This part carries the coils of a flat linear motor under a carriage deck, above a track of magnets. Datum: the deck's underside, on the motor's centre, x along the travel.

The magnet faces lie 18 mm below the deck; keep 0.7 mm of running gap. Twelve coils, 21 x 117 x 9 mm, stand in a row 256 mm long, with 0.3 mm of resin below them. A steel core, 264 x 100 x 4 mm, lies on top of them. Resin is poured round everything with the part upside down. The leads rise beside the core and must reach a 10 mm hole in the deck at x = 74, y = 0. The deck has eight holes for M4 screws from above, at x = ±38 and ±125, y = ±64. Blocks on the deck limit the part to 69 mm either side of centre.

The magnets pull down with 190 N, thrust is 75 N, and 31 W of heat must go up into the deck. We build 150 a year.

The height follows from the gap: 18 − 0.7 = 17.3 mm. Resin skin, coils and core take 0.3 + 9 + 4 = 13.3 mm, which is the pocket's depth and leaves a 4 mm roof.

I mill the tray from aluminium plate and nickel plate it. Aluminium takes the heat to the deck and does not disturb the magnets' field. The pocket, 268 x 120 mm, leaves 2 mm for resin at each end of the core and 1.5 mm beside the coils. Its 8.5 mm corners suit an end mill.

The long walls are 8 mm thick because they hold the eight M4 threads; the magnets' pull is only 24 N a screw. The end walls carry no screws and are 4 mm.

The core fills the pocket's height, so the leads need their own way over it. A channel 6.35 mm wide and 2 mm deep runs in the roof from beyond the core's edge to the 10 mm lead hole.

The model, in OpenSCAD:

```openscad
// Forcer tray. The leads cross over the core in the channel.
// z = 0 is the tray's open underside; the deck's underside lies at z = TRAY_H.
// Only FLOOR_Z (under the magnets), DECK_Z and FORCER_Z count from the underside of the machine's base.

$fn = 96;
eps = 0.01;

IN = 25.4;
PITCH = 0.7;  // M4
THREAD_DEPTH = 10;
FLOOR_Z = 15;
POLE_PITCH = 16;
MAGNET_T = 4;
TRACK_GAP = 0.7;  // the magnets pull the forcer down with 190 N
DECK_Z = 37;
COILS = 12;
COIL_PITCH = 4 * POLE_PITCH / 3;
COIL_H = 9;
COIL_SKIN = 0.3;
CORE_L = COILS * COIL_PITCH + POLE_PITCH / 2;  // with the half pole its ends cancel: cogging under 0.5 N
CORE_T = 4;
CORE_Z = COIL_SKIN + COIL_H;
POCKET_L = CORE_L + 4;
POCKET_W = 120;
POCKET_H = CORE_Z + CORE_T;
TRAY_L = POCKET_L + 8;
TRAY_W = 136;
TRAY_R = 8.5;
FORCER_Z = FLOOR_Z + MAGNET_T + TRACK_GAP;
TRAY_H = DECK_Z - FORCER_Z;
TRAY_HOLES = [for (x = concat(row(250, 2), row(76, 2)), y = row((TRAY_W + POCKET_W) / 2, 2)) [x, y]];
CHANNEL_L = 55;
CHANNEL_W = IN / 4;
CHANNEL_DEPTH = 2;
LEAD_X = 74;
LEAD_HOLE = 10;

function row(pitch, n) = [for (i = [0 : n - 1]) pitch * (i - (n - 1) / 2)];

module rounded_rectangle(l, w, r) {
    offset(r = r)
        square([l - 2 * r, w - 2 * r], center = true);
}

// holes down from the top of the tray
module drilled(places, d, depth) {
    for (p = places)
        translate([p[0], p[1], TRAY_H - depth])
            cylinder(d = d, h = depth + eps);
}

module tapped(places, m) {
    drilled(places, m, THREAD_DEPTH);
    drilled(places, m - PITCH, THREAD_DEPTH + 3 * PITCH);
}

difference() {
    linear_extrude(TRAY_H)
        rounded_rectangle(TRAY_L, TRAY_W, TRAY_R);

    // pocket
    translate([0, 0, -eps])
        linear_extrude(POCKET_H + eps)
            rounded_rectangle(POCKET_L, POCKET_W, TRAY_R);

    // channel
    translate([LEAD_X, 0, POCKET_H - eps])
        linear_extrude(CHANNEL_DEPTH + eps)
            hull()
                for (y = [0, CHANNEL_L])
                    translate([0, y])
                        circle(d = CHANNEL_W);

    tapped(TRAY_HOLES, 4);
    drilled([[LEAD_X, 0]], LEAD_HOLE, TRAY_H);
}
```
